Design the arm that ties a front wheel's lower ball joint to the frame of an 810 kg vehicle.
- Datum: the pivot axis, which runs along the vehicle. Two steel eyes, 35 mm outside and 32 mm wide, sit on it with centres 132 mm apart.
- The ball's centre lies 240 mm outboard, midway between the eyes. Its housing reaches 48 mm back toward the pivot, at the arm's own level.
- A 10 mm steel plate lies on top of the arm, is joined along both legs up to 32 mm from the pivot axis, and carries ball joint and damper.
- Hard braking pulls the ball along the vehicle with 3.9 kN.
- The arm swings from 8 degrees down to 12 degrees up.
- Stones and salt water; 400 a year.

Braking is the load that matters. A pull of 3.9 kN, 240 mm from eyes 132 mm apart, puts 7.1 kN of push in one leg and pull in the other. Tube of 22 x 5 mm has 267 mm² of section, so that is 27 MPa. Each leg also bends between eye and plate: half the pull on a 32 mm lever adds about 65 MPa. S355 leaves room for both.

One tube is bent into a U, so the tube has no joint at the loaded outer corners. The bend radius is 44 mm, twice the tube's diameter. The legs run 132 mm apart, straight to the middle of each eye.

The cross piece ends 179 mm out, 13 mm short of the ball joint's housing.

Each leg's end is milled to the eye's 35 mm round. The weld then follows a close joint, and no thread in the legs carries the braking load.

The part in CadQuery (millimetres):

```python
"""Lower wishbone. Its legs are notched to the eyes, so that no thread carries the braking load."""

import cadquery as cq

LOWER_ARM = 240
ARM_TUBE_D, ARM_TUBE_WALL, ARM_BEND_R, ARM_SPAN, ARM_APEX, ARM_NOTCH = 22, 5, 44, 132, 72, 14
EYE_D = 35


def wishbone(length, start):
    apex, leg = length - ARM_APEX, ARM_SPAN / 2
    path = (
        cq.Workplane("XY")
        .moveTo(start, -leg)
        .lineTo(apex - ARM_BEND_R, -leg)
        .tangentArcPoint((apex, -leg + ARM_BEND_R), relative=False)
        .lineTo(apex, leg - ARM_BEND_R)
        .tangentArcPoint((apex - ARM_BEND_R, leg), relative=False)
        .lineTo(start, leg)
    )
    return (
        cq.Workplane("YZ", origin=(start, -leg, 0))
        .circle(ARM_TUBE_D / 2)
        .circle(ARM_TUBE_D / 2 - ARM_TUBE_WALL)
        .sweep(path)
    )


eyes = cq.Workplane("XZ").circle(EYE_D / 2).extrude(ARM_SPAN, both=True)

result = wishbone(LOWER_ARM, ARM_NOTCH).cut(eyes)
```
